An upright tow pin slides up through a vehicle's deck. This part holds the pin's upper bush and joins the unit's two side plates to the cover plate above. The pin's axis and the cover plate's underside are the datums.

- Bush: 34 mm outside, 30 mm long, pressed in with its top at the datum.
- Side plates stand 32 mm to one side of the axis and 46 mm to the other. Each has two M5 screws, 24 mm either side of the axis and 15 mm down.
- The plate at 46 mm is also placed by two 4 mm dowels at the same depth, 12 mm either side.
- Four M4 screws come from above on a 54 mm circle, at 45 degrees to the side plates. They reach 9 mm down.
- The raised pin's 320 N pull puts about 460 N on the bush.
- A 40 mm rubber sleeve on the pin strikes the underside.
- 150 a year.

The bush needs full support over its 30 mm, so the block is 30 mm thick. Its length is the gap between the side plates, 32 + 46 = 78 mm, and it is 64 mm wide.

The load is mild: 460 N over a 30 × 30 mm bush is 0.5 MPa. Aluminium 6061 takes that, and milling it is quick. The bore goes straight through, with a 0.5 mm chamfer at the top to lead the bush in. The underside stays flat round the bore, so the rubber sleeve strikes a plain face.

Each end has two M5 threads 12 mm deep, placed wide so that they resist twisting. The 46 mm end also has two 4 mm holes, 10 mm deep, in which the dowels are pressed. The M4 threads in the top are 12 mm deep as well, and leave 8 mm of metal between each and the bush.

The part in FreeCAD (millimetres):

```python
"""Guide block."""

import math
import FreeCAD as App
import Part
from FreeCAD import Vector

RING_SCREWS = 54
BLOCK_X, BLOCK_W, BLOCK_T, BLOCK_SCREWS, GUIDE_OD = (-32, 46), 64, 30, 48, 34
CHEEK_T = 3
BLOCK_THREAD = 12
BLOCK_DOWEL, BLOCK_DOWELS = (4, 12), 24  # two in each block line the bushes up
COARSE = {3: 0.5, 4: 0.7, 5: 0.8, 6: 1, 8: 1.25, 10: 1.5, 12: 1.75}
UP = Vector(0, 0, 1)
LEFT = Vector(1, 0, 0)
RIGHT = Vector(-1, 0, 0)
SIDES = (1, -1)


def sin(degrees):
    return math.sin(math.radians(degrees))


def grid(size, centre=(0, 0)):
    return [(centre[0] + i * size[0] / 2, centre[1] + j * size[1] / 2) for i in SIDES for j in SIDES]


def square_on(circle):
    return grid((circle * sin(45), circle * sin(45)))


def tapped(d, depth, point, z=UP):
    """What tap drill and tap take out of a blind hole that runs from point down, against z."""
    core, drilled = d - COARSE[d], depth + 3 * COARSE[d]
    down = z * -1
    thread = Part.makeCylinder(d / 2, depth, point, down)
    drill = Part.makeCylinder(core / 2, drilled - depth, point + down * depth, down)
    tip = Part.makeCone(core / 2, 0, 0.18 * core, point + down * drilled, down)
    return thread.multiFuse([drill, tip])


def block(thick, bore):
    """A spacer between the unit's two cheeks, with the bore for a bush; its top is z = 0."""
    length = BLOCK_X[1] - BLOCK_X[0]
    piece = Part.makeBox(length, BLOCK_W, thick, Vector(BLOCK_X[0], -BLOCK_W / 2, -thick))
    piece = piece.cut(Part.makeCylinder(bore / 2, thick, Vector(0, 0, -thick)))
    rim = [e for e in piece.Edges if isinstance(e.Curve, Part.Circle) and abs(e.CenterOfMass.z) < 1e-6]
    piece = piece.makeChamfer(0.5, rim)
    for x, y in grid((length, BLOCK_SCREWS), (sum(BLOCK_X) / 2, 0)):
        piece = piece.cut(tapped(5, BLOCK_THREAD, Vector(x, y, -thick / 2), LEFT if x > 0 else RIGHT))
    for side in SIDES:
        point = Vector(BLOCK_X[1], side * BLOCK_DOWELS / 2, -thick / 2)
        piece = piece.cut(Part.makeCylinder(BLOCK_DOWEL[0] / 2, BLOCK_DOWEL[1] - CHEEK_T + 1, point, LEFT * -1))
    return piece


guide = block(BLOCK_T, GUIDE_OD)
for x, y in square_on(RING_SCREWS):
    guide = guide.cut(tapped(4, BLOCK_THREAD, Vector(x, y, 0)))

result = guide
Part.show(result)
```
